Two of these link a small crankshaft to the feeder bellows of an organ clock, so we need 24 a year. Take the crank pin's axis as datum. The pin is 4 mm steel and runs between two crank webs whose faces are 4 mm apart. The other end turns on a 2 mm steel wrist pin, parallel to the first and 224.3 mm away.

The crank turns 64 times a minute for half a minute each hour. The bellows load the rod with 6 N at most, and it has to push as well as pull. Nobody will oil it more than once a year.

The rod is a flat strip, so I cut it from 3 mm brass sheet with both holes in the same set-up, which fixes their distance. Brass runs on the steel pins without bushes.

Three millimetres between webs 4 apart leaves 0.5 on each side. The strip is 7 wide. Its weak way in buckling is across the sheet: π² x 100,000 x 15.75 / 224.3² = about 310 N, against 6. Strength therefore doesn't set the width; the eyes do.

At the wrist, a 2.1 hole leaves 2.4 mm of brass on either side. The crank pin's hole is 4.1, and I widen that end to an 11 mm disc, which leaves 3.4 mm round it. Both holes have 0.1 of play.

CAD program (CadQuery, mm):

```python
"""Pump rod."""

import math
import cadquery as cq


def polar(radius, angle, centre=(0, 0)):
    return centre[0] + radius * math.cos(math.radians(angle)), centre[1] + radius * math.sin(math.radians(angle))


def pitch_radius(module, teeth, helix=0):
    return module * teeth / 2 / math.cos(math.radians(helix))


def centres(a, b):
    return pitch_radius(*a) + pitch_radius(*b)


RUN = 0.1
BARREL_AT = (104, 356)
BARREL_WHEEL, GREAT_WHEEL = ((1.75, teeth) for teeth in (96, 70))  # module, teeth
DRUM_AT = polar(centres(BARREL_WHEEL, GREAT_WHEEL), 264, BARREL_AT)
WORM_WHEEL, WORM_WHEEL_X = (1.5, 70, 23), 54  # module, teeth, helix
WORM_WHEEL_WIDTH = 3
WORM_STARTS = 3
WORM_PITCH_D = WORM_STARTS * WORM_WHEEL[0] / math.sin(math.radians(WORM_WHEEL[2]))
WORM_X, WORM_Z = WORM_WHEEL_X + WORM_WHEEL_WIDTH / 2, DRUM_AT[1] - pitch_radius(*WORM_WHEEL) - WORM_PITCH_D / 2
THROW = 6
CRANK_PIN_D = 4
FEEDER_XY = (275, 250)
FEEDER_Z = (85, 189)
BASE_T = 12
MIDDLE_T = 15
MIDDLE_Y = FEEDER_XY[1] + BASE_T
RESERVOIR_AT = (250, MIDDLE_Y + MIDDLE_T + BASE_T, sum(FEEDER_Z) / 2)
WRIST_PIN = (2, 12)
ARM_DROP = 3
ARM_RISE = WORM_Z - RESERVOIR_AT[2] + ARM_DROP
ROD_T = 3
ROD_L = math.dist((WORM_X, WORM_Z), (FEEDER_XY[0], FEEDER_Z[1] - ARM_DROP + ARM_RISE - THROW))

rod = cq.Workplane("XY").center(ROD_L / 2, 0).slot2D(ROD_L + 7, 7).extrude(ROD_T)
eye = cq.Workplane("XY").circle(11 / 2).extrude(ROD_T)
crank_hole = cq.Workplane("XY").circle((CRANK_PIN_D + RUN) / 2).extrude(ROD_T)
wrist_hole = cq.Workplane("XY").center(ROD_L, 0).circle((WRIST_PIN[0] + RUN) / 2).extrude(ROD_T)

result = rod.union(eye).cut(crank_hole).cut(wrist_hole)
```
